Needed: 400 hubs a year that carry a 15 inch propeller on a brushless motor, at up to 0.45 N m, 24.5 N and 6,500 rpm. From the motor's flat top, 35 mm across, a 5 mm shaft end stands up 3 mm on the axis, with four M2.5 threads 4.5 mm deep round it on a 16 mm circle; the propeller's flat hub is 26 mm across and 3 mm thick, with a 6.1 mm bore and two 3.1 mm drive holes 12 mm apart. Above the hub come 3.8 mm of washers and an M6 x 1 nut with 11 mm of thread, tightened to 5 N m.

The nut decides the material. At 5 N m an M6 thread pulls with about 5/(0.2 x 0.006) = 4.2 kN, or 207 MPa, and roughly 270 MPa with the twist of tightening. 6061-T6 yields at 276, so I use 7075-T6, at about 500.

It is turned in one piece: a 24 mm disc 11 mm high with a 16 mm stud. The stud is plain for its first 4.5 mm, so the propeller centres on a smooth shank and not on thread crests, and 9 mm remain for the nut. A 5 mm bore in the underside centres the disc on the shaft end.

Four screw heads sink 5 mm into the disc, clear of the hub. Between them two holes take 3 mm press-fit pins, which carry the torque with 0.45/0.012 = 38 N each.

The model, in OpenSCAD:

```openscad
// Prop adapter.

$fn = 96;

M25_CLEAR = 2.9;
SHAFT_D = 5;
ADAPTER_D = 24;
ADAPTER_H = 11;
ADAPTER_PCD = 16;
ADAPTER_CHAMFER = 0.4;
ADAPTER_SINK_D = 5;
ADAPTER_SINK = 5;
PILOT_DEPTH = 4;
PILOT_LEAD = 0.3;
STUD_D = 6;
STUD_L = 16;
STUD_CHAMFER = 0.7;
PIN_D = 3;
PIN_PITCH = 12;
PIN_DEPTH = 5.5;
PIN_DRILL = 2.8;
PIN_DRILLED = 6.5;
PIN_GRIP = 0.03;
eps = 0.01;

function way(degrees) = [cos(degrees), sin(degrees)];

ADAPTER_HOLES = [for (a = [45, 135, 225, 315]) way(a) * ADAPTER_PCD / 2];

// A revolve about z of the outline (radius, z).
module turned(points) {
    rotate_extrude() polygon(points);
}

// A stepped hole, down from z = 0.
module counterbore(d, sink_d, sink, depth) {
    translate([0, 0, -depth]) cylinder(d = d, h = depth);
    translate([0, 0, -sink]) cylinder(d = sink_d, h = sink + eps);
}

rim = ADAPTER_D / 2;
stud = STUD_D / 2;
tip = ADAPTER_H + STUD_L;
pilot = SHAFT_D / 2;
edge = ADAPTER_CHAMFER;

module adapter() {
    difference() {
        turned([
            [0, PILOT_DEPTH], [pilot, PILOT_DEPTH], [pilot, PILOT_LEAD], [pilot + PILOT_LEAD, 0],
            [rim - edge, 0], [rim, edge], [rim, ADAPTER_H - edge], [rim - edge, ADAPTER_H],
            [stud, ADAPTER_H], [stud, tip - STUD_CHAMFER], [stud - STUD_CHAMFER, tip], [0, tip]
        ]);
        for (p = ADAPTER_HOLES)
            translate([p[0], p[1], ADAPTER_H])
                counterbore(M25_CLEAR, ADAPTER_SINK_D, ADAPTER_SINK, ADAPTER_H + eps);
        for (x = [-PIN_PITCH / 2, PIN_PITCH / 2])
            translate([x, 0, ADAPTER_H])
                counterbore(PIN_DRILL, PIN_D - PIN_GRIP, PIN_DEPTH, PIN_DRILLED);
    }
}

adapter();
```
